- Joins two tail rotor blades to their drive shaft, and lets the pair teeter.
- Datum: where the shaft's axis crosses the blades' span.
- Shaft: 20 mm, square to the span, passing right through. An 8 mm pin across both is the teeter axis; it turns in two bushes, 10 mm outside and 8 mm long.
- Teeter: 8° each way, and no further.
- On each side the blade's grip begins 18.1 mm out and turns on 17 mm bushes. A thrust collar seats on a shoulder at 63 mm, held by a nut M14 × 1.5; collar and nut take 20 mm.
- Pull: about 17 kN a blade at 3,300 rpm.
- Outdoors, grit and rain.
- 12 a year.

Both blades pull against each other, so one solid piece carries the 17 kN straight through, with no joint between them. It is turned from 42CrMo4 bar. The thread relief, 11.8 mm across, is the smallest section of the stubs and sees 17,000 / 109 = 156 MPa from the blade, besides the nut's clamping.

Both threads run out to 85 mm. Collar and nut reach to 63 + 20 = 83 mm, and the nut is an all-metal lock nut that grips with its top 3 mm. On a stub that ends at 80 mm it would not lock, and could work off and let the blade go. At 85 mm the thread stands 2 mm past the nut and is still 1 mm clear of the blade's root.

The middle is milled to 36 × 36 × 22 mm. The 36 mm along the span just clears the grips. Beside the shaft, two 8 mm cheeks hold the bushes. With the 10 mm bores deducted, they carry the pull at about 89 MPa.

The shaft's opening is a slot, 20.06 mm wide and 23.2 mm along the span. At 8° the shaft touches its ends, so the hub is its own teeter stop.

Between slot and stub the bridge is 6.4 mm at its thinnest. That spot is to be proved in a pull test. Zinc plating keeps rust off.

CAD program (OpenSCAD, mm):

```openscad
// Tail hub. Built about the span, z; the shaft passes along y and the teeter pin along x. Each nut clamps its collar against the stub's shoulder, and leaves the grip free.

$fn = 96;
eps = 0.01;

TAIL_STOP = 8;
TAIL_STUB = 17;
TAIL_THREAD = 14;

TAIL_HUB = 18;
TAIL_HUB_HIGH = 11;
TAIL_NUT = 63;

edge = 0.2;
slot = (9.98 + TAIL_HUB_HIGH * sin(TAIL_STOP)) / cos(TAIL_STOP) - 10.03;
arm = [[TAIL_STUB - 0.03, TAIL_NUT], [TAIL_THREAD - 2.2, TAIL_NUT + 2.5], [TAIL_THREAD, TAIL_NUT + 22]];  // the thread ends 2 past the lock nut, which grips with its top

// The stub, the thread's relief and the thread, rooted in the hub.
// Square edges that stand out get a lead-in.
module turned_arm() {
    stub = arm[0][0] / 2;
    relief = arm[1][0] / 2;
    thread = arm[2][0] / 2;
    rotate_extrude()
        polygon([
            [0, TAIL_HUB - 1],
            [stub, TAIL_HUB - 1],
            [stub, arm[0][1] - edge],
            [stub - edge, arm[0][1]],
            [relief, arm[0][1]],
            [relief, arm[1][1]],
            [thread - edge, arm[1][1]],
            [thread, arm[1][1] + edge],
            [thread, arm[2][1] - edge],
            [thread - edge, arm[2][1]],
            [0, arm[2][1]]
        ]);
}

difference() {
    union() {
        cube(2 * [TAIL_HUB, TAIL_HUB_HIGH, TAIL_HUB], center = true);
        turned_arm();
        mirror([0, 0, 1]) turned_arm();
    }

    // shaft slot, long enough for the hub to teeter to its stop
    rotate([90, 0, 0])
        linear_extrude(height = 40, center = true)
            hull()
                for (y = [-slot, slot])
                    translate([0, y]) circle(r = 10.03);

    // teeter pin
    rotate([0, 90, 0])
        cylinder(d = 10, h = 2 * (TAIL_HUB + eps), center = true);
}
```
